Four quadcopter arms are held up against the main deck by this plate, which is also what the aircraft lands on, by its screw heads. All positions are from the plate's centre, in mm.

M3 screws pass up through it at (±21, ±31) and (±9.6, ±36), two for each arm. The arm roots cover roughly |y| from 22 to 41 and meet at x = 0 without being joined to each other. Above the plate, at (±15.25, ±15.25), sit the heads of the M3 screws that hold the electronics. They are 5.7 mm wide, and a mechanic must be able to reach them with the plate in place.

At full thrust each motor lifts 35 N, 166 mm to the side. Across the joint between opposite arms this becomes a pull of about 550 N in the plate. The motors also sit 134 mm ahead of and behind the centre. The middles of deck and plate are 10.5 mm apart, so between the front and rear arms the plate is pulled lengthwise with up to 2 × 35 N × 134 mm / 10.5 mm, about 900 N, half of it on each side. Outdoor use; 3,000 a year.

The plate works as a tension strap between opposite arms, so it needs an unbroken band of metal at the front and at the rear. I rout it from 3 mm aluminium 6061-T6 and anodise it.

Between the bands the plate also ties the front arms to the rear ones. A 19 x 44 mm window lightens it there and leaves a strip 12 mm wide on each side. At the centre line each band is still about 16 mm wide: 550 N / (16 × 3 mm²) = 11 MPa, far below the yield of about 276 MPa. The side strips are weakest at the 6 mm holes, where 6 mm of their width is left: 450 N / (6 × 3 mm²) = 25 MPa, also far below yield.

The outline is 52 mm wide over the clamp screws and draws in to 43 mm between them. Four 6 mm holes lie under the electronics' screws. They let a key through, and the 5.7 mm heads as well, so a screw can be changed without taking the arms off. The eight clamp holes are 3.2 mm, and all inside corners have radii that a 3 mm cutter can follow.

The part in CadQuery (millimetres):

```python
"""Bottom plate."""

import cadquery as cq

BOTTOM_T = 3
M3_CLEAR = 3.2
MID_POST = (9.6, 36)
CLAMP_SCREW = (21, 31)
STACK_PITCH = 30.5


def both_sides(half):
    """The corners of one side, and their mirror images in x."""
    return half + [(-x, y) for x, y in reversed(half) if x]


def four(x, y):
    return [(-x, -y), (x, -y), (-x, y), (x, y)]


def at_end_corner(edge):
    """Whether an upright edge is at the inner corner of an end."""
    return abs(abs(edge.Center().x) - 5) < 0.01


end = [(21.5, 22), (26, 27.5), (26, 35), (14, 41.3), (5, 41.3)]
half = [(0, -37)] + [(x, -y) for x, y in reversed(end)] + end + [(0, 37)]

plate = cq.Workplane("XY").polyline(both_sides(half)).close().extrude(BOTTOM_T)
plate = plate.edges("|Z").filter(lambda e: not at_end_corner(e)).fillet(4)
plate = plate.edges("|Z").filter(at_end_corner).fillet(3)

window = (
    cq.Workplane("XY")
    .rect(19, 44)
    .extrude(BOTTOM_T)
    .edges("|Z")
    .fillet(6)
)

result = (
    plate.cut(window)
    .faces(">Z")
    .workplane(origin=(0, 0, 0))
    .pushPoints(four(*MID_POST) + four(*CLAMP_SCREW))
    .hole(M3_CLEAR)
    .faces(">Z")
    .workplane(origin=(0, 0, 0))
    .rarray(STACK_PITCH, STACK_PITCH, 2, 2)  # a key reaches the stack screws
    .hole(6)
)
```
